Design the spool that connects P, A, B and T in a directional valve. Measure from its middle, in mm.

It slides in a honed bore of 25.000 to 25.006 that ends at shoulders 72 out. The P chamber reaches to 6 on each side. A and B each lie between edges at 16.3 and 31.3, and a tank chamber between 41.6 and 53.6 on each side.

Centring washers with 17 mm holes rest on the shoulders, and the spool must sit between them without play. It moves 9 each way, until it meets a cover floor 110 from the middle.

At rest all ports are shut. One edge may leak 0.8 l/min at 320 bar and 36 cSt, even with the spool lying to one side. A and B must open gently, then pass 200 l/min as freely as a 20 port. Up to 250 bar acts on one end. Yearly need: 1,500.

The leak limit sets fit and lap together. Lands ground to 24.984–24.990 mm give at most 0.022 mm of play, and 2 mm of lap then leaks about 0.7 l/min in the worst position.

The inner lands run from 11.8 to 35.8 mm. Their last 2.5 mm at each end tapers by 0.35 mm, so A and B open gradually. At full stroke 4.5 mm stands clear: π × 25 × 4.5 = 353 mm², against 314 mm² in a 20 mm port. The 15 mm neck leaves the port's area round it.

The end lands stop at 72 mm, level with the washers. Stubs of 16 mm pass through these and make the spool 202 mm long, which leaves the 9 mm stroke. At the stop, 250 bar on 490 mm² puts 12.3 kN, or 69 MPa, through the neck.

Fine grooves even out the pressure round the lands. The spool is turned from 16MnCr5, case hardened and ground.

The part in CadQuery (millimetres):

```python
"""Main spool."""

import cadquery as cq

PITCH = 23.8
BODY_L = 180
BORE = 25
BORE_L = 144
RING_W = 12
METER_W = 15
STROKE = 9
LAP = 2
PLAY = 0.01
TAPER = (2.5, 0.35)
ENTRY = (0.8, 0.25)
SQUARE = (0, 0)
NECK_D, STUB_D, BALANCE = 15, 16, (0.7, 0.4)  # balancing grooves: width, depth
NECK_R = 1.5
STUB_R = 0.5
LAND_W = METER_W + 2 * (LAP + TAPER[0])
END_LAND = 2 * PITCH + RING_W / 2 + LAP
LANDS = [(PITCH - LAND_W / 2, PITCH + LAND_W / 2, TAPER, TAPER), (END_LAND, BORE_L / 2, SQUARE, ENTRY)]
GROOVES = [PITCH - 4, PITCH, PITCH + 4, 59, 62, 65, 68]
POCKET = 20
SPOOL_L = BODY_L + 2 * (POCKET - STROKE)


def land(d, start, end, first, last):
    """The (radius, z) corners of a land."""
    return list(dict.fromkeys([(d / 2 - first[1], start), (d / 2, start + first[0]), (d / 2, end - last[0]), (d / 2 - last[1], end)]))


d = BORE - PLAY
half_l = SPOOL_L / 2

profile = [(0, 0), (NECK_D / 2, 0)]
for start, end, first, last in LANDS:
    root_d = STUB_D if end == LANDS[-1][1] else NECK_D
    profile += [(NECK_D / 2, start), *land(d, start, end, first, last), (root_d / 2, end)]
profile += [(STUB_D / 2, half_l - 0.5), (STUB_D / 2 - 0.5, half_l), (0, half_l)]

half = cq.Workplane("XZ").polyline(profile).close().revolve(360, (0, 0), (0, 1))

for root_d, r in ((NECK_D, NECK_R), (STUB_D, STUB_R)):
    half = (
        half.edges("%CIRCLE")
        .filter(lambda e: abs(2 * e.radius() - root_d) < 0.01 and 1 < e.Center().z < half_l - 1)
        .fillet(r)
    )

for z in GROOVES:
    groove = (
        cq.Workplane("XY", origin=(0, 0, z - BALANCE[0] / 2))
        .circle(d)
        .circle(d / 2 - BALANCE[1])
        .extrude(BALANCE[0])
    )
    half = half.cut(groove)

result = half.mirror("XY", union=True)
```
